This cover closes the belt side or the cable side of a drink serving robot arm's forearm, and the same shape must fit both. Measured back from the wrist axis, the rim is a nose of radius 32.5, then 65 wide to 40 and 88 wide from about 74 to 197, with M3 threads at 19 (±28.5), 81 (±39.5) and 191 (middle); above the rim a pulley stands 7 mm high on the wrist axis, and a motor shaft with a 20 mm hub stands 18 mm high, at 151.5 on one side and 106.5 on the other. The round tail of the opposite side's motor, 36 across, also stands 14 mm above the rim, at 106.5 on the first side and 151.5 on the second. A 38 mm trim cap is screwed on from inside at 148, foam 2 mm thick keeps out spilt drinks, and 120 are needed a year.

Height is only needed over the motor shafts and tails. The cover stands 22.5 mm high there, inside 2.5 mm clear of the shaft and 6.5 of the tail, and steps down between 88 and 68 mm from the wrist axis to 10.5 mm, which clears the pulley by 1.5. That keeps the wrist end slim where it works near the dispenser. The high part is long enough for either shaft position, so one shape fits both sides.

It is printed in PA12 powder with 2 mm walls and painted; no mould is needed for 120 a year. A cone at 148, 30.5 high, carries the trim cap in a recess 2 mm deep, high enough that its screw clears the shaft beneath by 4.5 mm.

Five screws hold the long rim down on the foam, which sits in a 1.35 rebate. Each passes a steel sleeve 4.5 across and 5 long, so that the head bears on metal. A raised strip with a groove runs along the outside.

The model, in FreeCAD:

```python
"""Forearm cover, drawn as the right one.

x runs forward from the elbow axis: the wrist axis is at x = 260, and a place measured back from it is 260 - x.
y is up on the arm, and z counts outward from the rim.
"""

import math
import FreeCAD as App
import Part
from FreeCAD import Vector

FOREARM = 260
SKIN = 2  # wall of the covers
GASKET_GAP = 1.35
LAND, LIP = 4.5, 1.2  # rim of a cover, and the part of it that bears on the casting
COVER_SEAT = 4
GROOVE_W, GROOVE_H = 4, 1
WELLS, NOTCH = {3: 6.7, 4: 11}, 20  # round the heads of the cover screws; at a rim they run out as notches
LIMITERS = {3: 4.5, 4: 6}  # steel sleeves through cover and gasket, which carry the heads on the casting
TRIMS = {"shoulder": (55, 30), "arm": (49, 27), "forearm": (38, 24)}  # ring and button diameters
TRIM_SINK = 2
TRIM_FLOOR = 3
FORE_ROOT, FORE_STEP, FORE_NECK = 63, 180, 220
FORE_HALF_H = 44
NOSE_R = 32.5
FORE_COVER_H, FORE_COVER_LOW, FORE_BOSS_H, FORE_BOSS_X = 22.5, 10.5, 30.5, 112
FORE_SCREWS = [(69, 0), (179, 39.5), (179, -39.5), (241, 28.5), (241, -28.5)]
CLEAR = {2.5: 2.9, 3: 3.4, 4: 4.5, 5: 5.5, 6: 6.6, 8: 9}


def mirrored(points):
    return [*points, *[(x, -y) for x, y in reversed(points) if y]]


def polygon_face(points):
    return Part.Face(Part.makePolygon([*points, points[0]]))


def inset_points(points, inset):
    """Moves the sides of a counterclockwise polygon inward, with sharp corners."""
    moved = []
    for i, b in enumerate(points):
        before = (b - points[i - 1]).normalize()
        after = (points[(i + 1) % len(points)] - b).normalize()
        n1, n2 = Vector(-before.y, before.x, 0), Vector(-after.y, after.x, 0)
        moved.append(b + (n1 + n2) * (inset / (1 + n1.dot(n2))))
    return moved


def corner_arc(a, b, c, radius):
    """Start, middle and end of the arc that rounds the corner b."""
    u, v = (a - b).normalize(), (c - b).normalize()
    half = u.getAngle(v) / 2
    run = radius / math.tan(half)
    middle = b + (u + v).normalize() * (radius / math.sin(half) - radius)
    return b + u * run, middle, b + v * run


def rim_notches(spots, d, z, height):
    """Each runs out to the long rim beside it, or to the root."""
    notches = []
    for x, y in spots:
        centre = Vector(x, y, z)
        out = Vector(0, math.copysign(1, y), 0) if y else Vector(-1, 0, 0)
        across = Vector(-out.y, out.x, 0) * (d / 2)
        a, b = centre + across, centre - across
        arc = Part.Arc(a, centre - out * (d / 2), b).toShape()
        sides = Part.makePolygon([b, b + out * NOTCH, a + out * NOTCH, a])
        notches.append(Part.Face(Part.Wire([arc, *sides.Edges])).extrude(Vector(0, 0, height)))
    return notches


def screw_wells(spots, hole, well, seat):
    """Holes for the screws or their sleeves, and wells down to the seats of the heads."""
    holes = [Part.makeCylinder(hole / 2, seat, Vector(x, y, 0)) for x, y in spots]
    return holes + rim_notches(spots, well, seat, 50)


def forearm_outline(inset, height):
    root, high, nose = FORE_ROOT + inset, FORE_HALF_H - inset, NOSE_R - inset
    points = [Vector(x, y, 0) for x, y in mirrored([(FOREARM, nose), (FORE_NECK, nose), (FORE_STEP + 6, high), (root, high)])]
    edges = []
    start = points[0]
    for i in range(1, len(points)):
        if FORE_STEP <= points[i].x <= FORE_NECK + 1:
            a, b, c = corner_arc(points[i - 1], points[i], points[i + 1], 50)
            edges += [Part.makeLine(start, a), Part.Arc(a, b, c).toShape()]
            start = c
        else:
            edges.append(Part.makeLine(start, points[i]))
            start = points[i]
    edges.append(Part.Arc(points[-1], Vector(FOREARM + nose, 0, 0), points[0]).toShape())
    return Part.Face(Part.Wire(edges)).extrude(Vector(0, 0, height))


def rim_band(inner, outer, height):
    return forearm_outline(outer, height).cut(forearm_outline(inner, height))


def trim_boss(x, foot, top, trim):
    r = TRIMS[trim][0] / 2
    cone = Part.makeCone(r + 9, r + 3.5, top - foot + 1, Vector(x, 0, foot - 1))
    return cone.makeFillet(2.5, [e for e in cone.Edges if e.CenterOfMass.z > top - 0.1])


def trim_seat(x, top, trim):
    d = TRIMS[trim][0]
    return [
        Part.makeCylinder((d + 3) / 2, top - TRIM_SINK - TRIM_FLOOR - 1, Vector(x, 0, 1)),
        Part.makeCylinder((d + 0.6) / 2, TRIM_SINK, Vector(x, 0, top - TRIM_SINK)),
        Part.makeCylinder(CLEAR[3] / 2, 10, Vector(x, 0, top - 10)),
    ]


def forearm_cover_steps(rise=0):
    """The cover seen from above: high over the motors, low beside the wrist."""
    high, low = FORE_COVER_H + rise, FORE_COVER_LOW + rise
    points = [(50, -1), (50, high), (FORE_STEP - 8 + rise / 2, high), (FORE_STEP + 12 + rise / 2, low), (300, low), (300, -1)]
    return polygon_face([Vector(x, -50, z) for x, z in points]).extrude(Vector(0, 100, 0))


def forearm_cover_body(inset=0):
    shoulders = ((55, 0, 24), (150, 9, 18), (300, 9, 18))  # x, height at the edge, half width of the crown
    sections = []
    for x, knee, top in shoulders:
        points = [Vector(y, z, 0) for z, y in mirrored([(-5, 50), (knee, 50), (FORE_COVER_H + 3, top)])]
        section = [Vector(x, q.x, q.y) for q in inset_points(points, inset)]
        sections.append(Part.makePolygon([*section, section[0]]))
    body = forearm_outline(inset, FORE_COVER_H + 1)
    body = body.common(forearm_cover_steps(-inset))
    body = body.common(Part.makeLoft(sections, True, True))
    bevel = [(NOSE_R + 1 - inset, 6 - inset / 2), (NOSE_R + 1, 13), (NOSE_R - 6 - inset, 13 - inset / 2)]
    bevel = polygon_face([Vector(FOREARM, -r, z) for r, z in bevel])
    return body.cut(bevel.revolve(Vector(FOREARM, 0, 0), Vector(0, 0, 1), 180)).removeSplitter()


room = forearm_cover_body(SKIN)
for notch in rim_notches(FORE_SCREWS, WELLS[3] + 2 * SKIN, 0, 30):
    room = room.cut(notch)
room = room.cut(rim_band(LAND, 0, GASKET_GAP + SKIN)).removeSplitter()

p = forearm_cover_body()
rib = Part.makeBox(FOREARM + 20 - FORE_BOSS_X, 12, 40, Vector(FORE_BOSS_X, -6, 0))
p = p.fuse(rib.common(forearm_cover_steps(2)).cut(forearm_cover_steps(-1))).removeSplitter()
groove = Part.makeBox(FOREARM + 13 - 143, GROOVE_W, 40, Vector(143, -GROOVE_W / 2, 0))
p = p.cut(groove.cut(forearm_cover_steps(2 - GROOVE_H)))
p = p.fuse(trim_boss(FORE_BOSS_X, FORE_COVER_H - 3, FORE_BOSS_H, "forearm")).removeSplitter()
p = p.cut(room)
for tool in trim_seat(FORE_BOSS_X, FORE_BOSS_H, "forearm"):
    p = p.cut(tool)
p = p.cut(rim_band(13, LIP, GASKET_GAP))
for tool in screw_wells(FORE_SCREWS, LIMITERS[3], WELLS[3], COVER_SEAT + 1):
    p = p.cut(tool)

result = p.removeSplitter()
Part.show(result)
```
